Parents must open the battery bay of a small flying toy by hand, without tools, yet it has to stay shut in a 1 m fall with a 7.7 g cell behind it. The bay opens downward. Its rim measures 34.4 × 31.2 mm outside, with 0.7 mm walls; take the rim's centre as datum, y aft. The side walls have windows 4.4 mm wide at y = 4, with sills 4.2 mm above the rim. Frame arms 4 mm wide leave the walls 6.5 mm above the rim: at x = 0 in front and behind, and at y = −3.6 on the sides. The cell and its plug fill the inside; the cell is pressed down with 0.4 N, has a soft pouch and gets warm. Quantity: 200,000 a year.

A soft pouch must not meet hooks, so the plate is flat inside and the latches and guides pass outside the walls. Only the barbs enter the windows, and they end level with the walls' inner faces.

Two latches face each other at y = 4. Each is a rocker on two straps, 3 mm wide and 0.8 mm thick, with a 1 mm barb above the plate, which reaches 0.75 mm past the wall's outer face, and a 4 mm finger tab below. Pinching the tabs together swings both barbs out over their sills. A push from the cell tilts the barbs inward instead, so it tightens them.

Guides 6 mm wide stand at front and rear and centre the plate. They are 6 mm high, 0.5 mm short of the arms, and have ramps to find the rim.

PP bears the repeated bending of the straps. The barbs' undersides are moulded through holes in the plate, which saves side cores. Six slots let heat out, and a rib below stiffens the plate between the latches.

The part in CadQuery (millimetres):

```python
"""Door. Floor of the cell bay, flat inside; its latches and guides pass outside the walls, and only the barbs enter the windows.

The part's origin is the rim's centre, with z up. BAY_Y, BAY_Z, LATCH_Y, LATCH_SILL and the y in DOOR_VENTS count from
the airframe's origin, 3.6 mm ahead of the rim's centre and 19.5 mm below it.
"""

import math
import cadquery as cq

DRAFT = 0.6
BAY_W = 34.4
BAY_L = 31.2
BAY_Y = 3.6
BAY_Z = 19.5
BAY_R = 2
DOOR_T, DOOR_PLAY, DOOR_RIB_L, DOOR_RIB_H = 0.8, 0.25, 23, 1.6
LATCH_Y, LATCH_SILL, LATCH_BARB, LATCH_BARB_W, LATCH_HEAD = 7.6, 23.7, 0.75, 3.4, 3.3
LATCH_W, LATCH_T, LATCH_TAB_H, LATCH_LAND, STRAP_W, STRAP_L, DOOR_SLIT = 10, 1.25, 4, 0.45, 3, 5, 1
GUIDE_W, GUIDE_H, GUIDE_RAMP = 6, 6, 3
DOOR_VENTS, VENT_W = [(-8.6, 28), (-4.5, 28), (-0.4, 22), (4.6, 21), (10.6, 21), (15.6, 22)], 2.8  # y, length


def tan(degrees):
    return math.tan(math.radians(degrees))


def drafted(x, y, width, length, z0, z1, flare):
    """A block that has its sizes at z0 and widens toward z1 by the angle flare."""
    spread = 2 * abs(z1 - z0) * tan(flare)
    return (
        cq.Workplane("XY", origin=(x, y, z0))
        .rect(width, length)
        .workplane(offset=z1 - z0)
        .rect(width + spread, length + spread)
        .loft()
    )


def upright(inner, width, height, ramp, lean):
    """A tongue that stands on the door outside the bay's wall, at +x; its ramp leads the door in."""
    outer = inner + LATCH_T
    side = (
        cq.Workplane("XZ")
        .polyline([(inner, -DOOR_T), (outer, -DOOR_T), (outer, 0), (outer - height * tan(DRAFT), height), (outer - LATCH_LAND, height),
                   (inner + (height - ramp) * tan(DRAFT), height - ramp), (inner, 0)])
        .close()
        .extrude(width, both=True)
    )
    front = (
        cq.Workplane("YZ")
        .polyline([(-width / 2, -DOOR_T), (width / 2, -DOOR_T), (width / 2, 0), (width / 2 - height * tan(lean), height),
                   (height * tan(lean) - width / 2, height), (-width / 2, 0)])
        .close()
        .extrude(BAY_W)
    )
    return side.intersect(front)


def under_barb():
    """The way through the door's plate to a barb's underside."""
    sill = LATCH_SILL + DOOR_PLAY - BAY_Z
    return drafted(BAY_W / 2 + DOOR_PLAY - 0.9, 0, 2, LATCH_BARB_W + 0.3, sill, -DOOR_T - 1, 1)


def latch():
    """A rocker on two straps: a square barb above the plate, a finger tab below."""
    inner, tip, sill = BAY_W / 2 + DOOR_PLAY, BAY_W / 2 - LATCH_BARB, LATCH_SILL + DOOR_PLAY - BAY_Z
    top = sill + LATCH_HEAD
    barb = (
        cq.Workplane("XZ")
        .polyline([(tip, sill), (inner + LATCH_T / 2, sill), (inner + LATCH_T - LATCH_LAND, top), (tip, sill + 0.5)])
        .close()
        .extrude(LATCH_BARB_W / 2, both=True)
    )
    tab = (
        drafted(inner + LATCH_T / 2 + 0.1, 0, LATCH_T - 0.2, LATCH_W, -DOOR_T, -DOOR_T - LATCH_TAB_H, -1.5)
        .faces("<Z")
        .edges("|X")
        .fillet(2)
    )
    straps = (
        cq.Workplane("XY")
        .pushPoints([(inner - STRAP_L / 2, side * (LATCH_W - STRAP_W) / 2) for side in (1, -1)])
        .rect(STRAP_L, STRAP_W)
        .extrude(-DOOR_T)
    )
    return (
        upright(inner, LATCH_W, top, LATCH_HEAD / 2, 18)
        .union(barb)
        .union(tab)
        .union(straps)
        .cut(under_barb())
    )


middle, root = LATCH_Y - BAY_Y, BAY_W / 2 + DOOR_PLAY - STRAP_L

door = (
    cq.Workplane("XY")
    .rect(BAY_W, BAY_L)
    .extrude(-DOOR_T)
    .edges("|Z")
    .fillet(BAY_R)
    .union(cq.Workplane("XY").rect(GUIDE_W, BAY_L + 2 * DOOR_PLAY).extrude(-DOOR_T))
)
for y, length in DOOR_VENTS:
    door = door.cut(cq.Workplane("XY").center(0, y - BAY_Y).slot2D(length, VENT_W).extrude(-DOOR_T))
door = door.cut(
    cq.Workplane("XY")
    .pushPoints([(side * (root + STRAP_L), middle) for side in (1, -1)])
    .rect(2 * STRAP_L, LATCH_W + 2 * DOOR_SLIT)
    .extrude(-DOOR_T)
)

narrowing = 2 * DOOR_RIB_H * tan(1)
rib = (
    cq.Workplane("XY", origin=(0, middle, -DOOR_T))
    .slot2D(DOOR_RIB_L, DOOR_T)
    .workplane(offset=-DOOR_RIB_H)
    .slot2D(DOOR_RIB_L - narrowing, DOOR_T - narrowing)
    .loft()
)
door = door.union(rib)

for turn in (0, 180):
    door = door.union(latch().rotate((0, 0, 0), (0, 0, 1), turn).translate((0, middle, 0)))
for turn in (90, 270):
    guide = upright(BAY_L / 2 + DOOR_PLAY, GUIDE_W, GUIDE_H, GUIDE_RAMP, 8)
    door = door.union(guide.rotate((0, 0, 0), (0, 0, 1), turn))

result = door
```
